Rotor shaft of a 3000 rpm servo motor. Stations run rearward from the motor's mounting face.

- Output: 19 h6 from −35, for a 6 × 6 × 25 key (15.5 from keyway floor to far side) and an M6 screw 20 deep.
- Seal lip on 20 diameter, between −2.4 and 4.6.
- Front bearing 20 × 47 × 14 from 7 to 21. It locates the shaft both ways; a 20 × 1.2 circlip sits ahead of it.
- Rotor core: bore 22, from 32 to 96 with its end rings, pressed on from the rear.
- Rear bearing 15 × 35 × 11 from 107.
- Encoder hub: bore 8, from 125.8 to 146.5, set screws at 143.8.
- Loads: 390 N across at −17.5, 150 N along either way, 7.17 N m peak.
- Yearly need: 10,000.

The bearings and the core slide on from one end or the other, so the diameters step down both ways from a single 25 mm collar. The collar, from 21 to 32, is the front bearing's shoulder and the core's stop.

C45 bar is turned, then ground at the seats. The side load bends the 20 mm bearing seat most: 390 × 31.5 / 785 = 16 MPa. The standard output size therefore governs, not strength.

- The core seat is 22.08 mm and knurled, so it grips the 22 mm bore without a key.
- Behind the core the shaft drops to about 20 mm, then to 15 mm, which makes the rear bearing's shoulder at 107.
- A groove 19 mm in diameter and 1.3 mm wide takes the circlip.
- The keyway is open at the end and stops at −9, well ahead of the seal.
- A 7.98 mm stub carries the encoder.

CAD program (CadQuery, mm):

```python
"""Shaft."""

import cadquery as cq

PILOT_H = 3
FRONT_BEARING, FRONT_BEARING_Z = (20, 47, 14), 7  # 6204
REAR_BEARING, REAR_BEARING_Z = (15, 35, 11), 107  # 6202
SHAFT_CLIP_D = 19
SHAFT_CLIP_SLOT = 1.3
LEAD_IN = 0.5
SHEET, SHEETS = 0.5, 120  # laminations
STACK_Z = 34
STACK_L = SHEET * SHEETS
STACK_END = STACK_Z + STACK_L
BALANCE_T = 2
SHAFT_D, SHAFT_OUT = 19, 35  # 19 h6 with a DIN 6885 key
KEY_W = 6
KEY_FLOOR = 6
KEYWAY_L = 26
KEYWAY_W = 5.97  # 6 P9
END_THREAD, END_THREAD_L = 6, 20
COLLAR_D, CORE_SEAT, KNURL_FIT, BEARING_FIT = 25, 22, 0.08, 0.01
STUB_D, STUB_Z, SHAFT_END = 8, 124, 146


def shaft_profile():
    """Radius and station, from the output end to the encoder's."""
    out, front, rear = SHAFT_D / 2, (FRONT_BEARING[0] + BEARING_FIT) / 2, (REAR_BEARING[0] + BEARING_FIT) / 2
    core, stub, c = (CORE_SEAT + KNURL_FIT) / 2, STUB_D / 2 - 0.01, LEAD_IN
    collar, core_end = FRONT_BEARING_Z + FRONT_BEARING[2], STACK_END + BALANCE_T + 1.5
    clip = FRONT_BEARING_Z - SHAFT_CLIP_SLOT
    return [
        (out - c, -SHAFT_OUT),
        (out, -SHAFT_OUT + c),
        (out, -PILOT_H - 1),
        (front, -PILOT_H),
        (front, clip),
        (SHAFT_CLIP_D / 2, clip),
        (SHAFT_CLIP_D / 2, FRONT_BEARING_Z),
        (front, FRONT_BEARING_Z),
        (front, collar),
        (COLLAR_D / 2, collar),
        (COLLAR_D / 2, STACK_Z - BALANCE_T),
        (core, STACK_Z - BALANCE_T),
        (core, core_end - 1),
        (core - 1, core_end),
        (core - 1, REAR_BEARING_Z),
        (rear, REAR_BEARING_Z),
        (rear, STUB_Z - 1),
        (rear - c, STUB_Z),
        (stub, STUB_Z),
        (stub, SHAFT_END - c),
        (stub - c, SHAFT_END),
    ]


shaft = (
    cq.Workplane("XZ")
    .polyline([(0, -SHAFT_OUT), *shaft_profile(), (0, SHAFT_END)])
    .close()
    .revolve(360, (0, 0, 0), (0, 1, 0))
)

keyway = (
    cq.Workplane("YZ", origin=(KEY_FLOOR, 0, -SHAFT_OUT))
    .slot2D(2 * KEYWAY_L, KEYWAY_W, 90)
    .extrude(KEY_W)
)

end_thread = (
    cq.Workplane("XY", origin=(0, 0, -SHAFT_OUT))
    .circle(END_THREAD / 2)
    .extrude(END_THREAD_L)
)

result = shaft.cut(keyway).cut(end_thread)
```
